The rear of a 7 U card subrack needs a cover that keeps fingers off 208 V contacts and makes the cooling air rise between the cards, 60 a year. From the centre of the subrack's mounting plane, which is the back of its 2.5 mm front panels, the side plates' inner faces are 414.6 mm apart and end 204 mm back, with holes for 2.9 mm screws 196 mm back at heights of 0 and ±130 mm, and the backplane's rear face lies 177.5 mm back, from 1 mm below the centre to 153 mm above it. Four plugs pass through, seen from the front at x, y: 27 x 15 mm at −12, 28; 42 x 15 at 18, 54; 13 x 11 at −92, 116; and 58 x 11 at 113, 116; the cover also carries a 16 mm round inlet, two M5 earth studs and an M3 cable clip.

This is a screen with little load on it, so a sheet of 1.2 mm steel will do. It is cut by laser and folded into a channel 414 mm wide and 310 mm high. The full distance between the side plates, 414.6 mm, would leave no play, and a cover folded slightly wide would jam. The screws draw up the 0.3 mm a side.

The sheet stands 186 mm back, 8.5 mm clear of the backplane. Its flanges, 16 mm deep, point rearward. They end 202 mm back, inside the side plates, and put the screw line 10 mm behind the sheet. Pilot holes of 2.3 mm take tapping screws directly.

Each plug opening is 5 mm larger than its plug both ways, or 2.5 mm all round. That lets the plug through and, while the plug is in, leaves no room for a finger. With a plug drawn, its opening is 16 or 20 mm high and lets a finger in to contacts that may be live. The sheet can't prevent this, as an opening that passes a plug 15 mm high passes a finger too. A label glued on above the two middle openings, clear of the cables, therefore says: lock off the 208 V supply before drawing a plug, and keep it off until the plug is back in. Between the two middle openings 6 mm of sheet remain.

There are no vents. Any further opening would let air escape before it has passed the cards. The sheet alone would leave two: a slot of 8.5 mm behind the backplane at the top, and one of 10.5 mm behind the lower card deck's flange at the bottom. Together they measure 79 cm², against 11 cm² round the plugs. Both are closed with strips of soft, flame-retardant foam, 15 mm wide, glued along the top and bottom edges of the front face. They are 10 mm thick at the top and 12 mm at the bottom, so each is pressed 1.5 mm thinner; the heads of the backplane's screws sink into the upper one. The inlet, studs and clip sit on the free area beside and below the plugs. The inlet reaches 10.8 mm in front of the sheet, more than the 8.5 mm there, so it sits below the backplane.

The part in build123d (millimetres), without the label and the foam strips:

```python
"""Subrack back. Keeps fingers off the cards and the backplane, and the fans' air between the cards."""

from build123d import *

U = 44.45
PANEL_GAP = 0.8
PILOT = 2.3  # for 2.9 tapping screws
CLINCH = {3: (4.2, 6.3, 1.5), 4: (5.4, 7.9, 2), 5: (6.4, 8.7, 2), 6: (8.7, 11, 4)}  # shank, body, height
BUSH_PLAY = 0.3  # of a threaded bush in its panel hole
ROUND_SOCKET_D = 16
THIN_T = 1.2
COVER_FLANGE = 16
COVER_SCREW = 10
MODULE_PITCH = 69
MODULE_GAP = 0.6
SUBRACK_H = 7 * U - PANEL_GAP
SUBRACK_X = 3 * MODULE_PITCH + MODULE_GAP / 2
SIDE_PLAY = 0.3  # between each flange and its side plate
BACKPLANE_Y = 76
BACK_Z, BACK_SCREW_PITCH, BACK_TIE_Y, BACK_STUD_AT, STOP_INLET_AT = -186, 130, -35, (-165, 60), (52, -70)  # the subrack's back
BACKPLANE_PLUGS, PLUG_ROOM = {"J5": (27, 15), "J6": (42, 15), "J7": (13, 11), "J8": (58, 11)}, 5
BACK_CLIP_AT = (123, BACK_TIE_Y)  # screw of the sensor loom's screen clip
BACK_STUDS = {"subrack": BACK_STUD_AT, "heaters": (60, 25)}
HEADERS = {"Heater board": {"J2": (124, -52), "J3": (116, 48)}, "Monitor board": {"J1": (0, -30)},
           "Backplane": {"J5": (-12, -48), "J6": (18, -22), "J7": (-92, 40), "J8": (113, 40), "J9": (-172, -40)},
           "Interlock board": {"J1": (118, 15), "J2": (118, -12), "J3": (24, -24)},
           "Fan board": {"J1": (117, 0), "J2": (-95, -8), "J3": (30, -8), "J4": (102, -8), "J5": (-47, -8), "J6": (77, -8)}}


def fold(points, t):
    """Section of a sheet that lies to the left of the line through the points; each bend has an inside radius of t."""
    line = [Vector(p) for p in points]
    ways = [(b - a).normalized() for a, b in zip(line, line[1:])]
    left = [Vector(-w.Y, w.X) for w in ways]
    other = [p + (a + b) * (t / (1 + a.dot(b))) for p, a, b in zip(line, left[:1] + left, left + left[-1:])]
    with BuildSketch() as section:
        Polygon(*line, *other[::-1], align=None)
        for p, q, a, b in zip(line[1:], other[1:], ways, ways[1:]):
            outer, inner = (p, q) if a.cross(b).Z > 0 else (q, p)
            fillet(section.vertices().sort_by_distance(inner)[0], t)
            fillet(section.vertices().sort_by_distance(outer)[0], 2 * t)
    return section.sketch


def channel(w, depth, t):
    """Section of a channel with its back on y = 0 and its flanges toward -y."""
    return fold([(w / 2, -depth), (w / 2, 0), (-w / 2, 0), (-w / 2, -depth)], t)


def pierce(points, d, plane=Plane.XY, depth=1000):
    """Round holes, so deep to both sides of the plane."""
    with BuildSketch(plane) as holes:
        with Locations(*points):
            Circle(d / 2)
    extrude(holes.sketch, depth, both=True, mode=Mode.SUBTRACT)


def cut_out(points, size, plane=Plane.XY, depth=1000, r=0):
    """Rectangular openings, so deep to both sides of the plane."""
    with BuildSketch(plane) as openings:
        with Locations(*points):
            RectangleRounded(*size, r) if r else Rectangle(*size)
    extrude(openings.sketch, depth, both=True, mode=Mode.SUBTRACT)


def row(count, pitch):
    return [(k - (count - 1) / 2) * pitch for k in range(count)]


BACK_SCREWS = [(y, BACK_Z - COVER_SCREW) for y in row(3, BACK_SCREW_PITCH)]

# Glued on later: foam strips along the top and bottom of the front face, and a warning label on the rear.
with BuildPart() as back:
    extrude(Plane.XZ * Pos(0, BACK_Z) * channel(2 * (SUBRACK_X - SIDE_PLAY), COVER_FLANGE, THIN_T), SUBRACK_H / 2, both=True)
    for ref, (w, h) in BACKPLANE_PLUGS.items():
        x, y = HEADERS["Backplane"][ref]
        cut_out([(x, BACKPLANE_Y + y)], (w + PLUG_ROOM, h + PLUG_ROOM), r=2)
    pierce([STOP_INLET_AT], ROUND_SOCKET_D + BUSH_PLAY)
    pierce(BACK_STUDS.values(), 5)
    pierce([BACK_CLIP_AT], CLINCH[3][0])
    pierce(BACK_SCREWS, PILOT, Plane.YZ)

result = back.part
```
